- Fairs the water flow off the hub of a small ducted propeller on an underwater drone.
- Turns with the propeller at up to 3,000 rpm, in both directions, with sudden reversals.
- Datum: the hub's end rim, with distances outward along the axis.
- Hub: 29.6 mm across, with a rim 1.5 mm wide. Three notches in the rim, 2 mm wide, drain the hub and must stay open.
- Shaft: M3 thread from 2 to 8.5 mm. A metal boss 8 mm across round the shaft ends level with the rim.
- Must come off by hand for access to the propeller's screws.
- Flooded with sea water, sand included; some of the cones point steeply up.
- 24,000 a year.

At 24,000 a year this is a moulding. PC-ABS is enough, since the cone carries only its own clamping on the shaft. The outside is a slender ogive, 29.7 mm across at the rim and 29 mm long, with a blunted tip. The wall is 1.8 mm, so it covers the hub's rim and leaves the drain notches open at their sides.

Plastic threads would wear with each removal, so a boss in the middle takes an M3 insert, 4 mm long and set with heat. Its face stands 2.5 mm above the rim, clear of the metal boss; tightening therefore presses the cone onto the rim. The hole goes on past the shaft's end. Reversals could unscrew the cone, so its thread gets a lock that lets go by hand.

The outside and the hollow both narrow toward the tip, so the mould pulls straight. The drawback is air: a cone that points up keeps a little until the drone rolls.

The model, in CadQuery:

```python
"""Cone. Screws onto the shaft's end. The hub's end rim lies at z = 15.5 (CONE_Z), and the tip points to +Z."""

import math
import cadquery as cq

POD_R = 15
CONE_Z = 15.5
CONE_TIP = 45
POD_WALL = 1.8
CONE_BOSS_Z = 18


def ogive(z, wall=0):
    length, base = CONE_TIP - CONE_Z, POD_R - 0.15
    arc = (length ** 2 + base ** 2) / (2 * base)
    return math.sqrt((arc - wall) ** 2 - (z - CONE_Z + 0.4) ** 2) - arc + base, z


hollow = CONE_Z + 21.5
result = (
    cq.Workplane("XZ")
    .moveTo(*ogive(CONE_Z))
    .threePointArc(ogive(30), ogive(CONE_TIP - 0.9))
    .lineTo(0, CONE_TIP - 0.6)
    .lineTo(0, CONE_TIP - 4)
    .lineTo(1.5, CONE_TIP - 5)
    .lineTo(1.7, CONE_BOSS_Z + 4)
    .lineTo(2, CONE_BOSS_Z + 4)
    .lineTo(2, CONE_BOSS_Z)
    .lineTo(3.7, CONE_BOSS_Z)
    .lineTo(3.9, hollow)
    .lineTo(*ogive(hollow, POD_WALL))
    .threePointArc(ogive(27, POD_WALL), ogive(CONE_Z, POD_WALL))
    .close()
    .revolve(360, (0, 0, 0), (0, 1, 0))
)
```
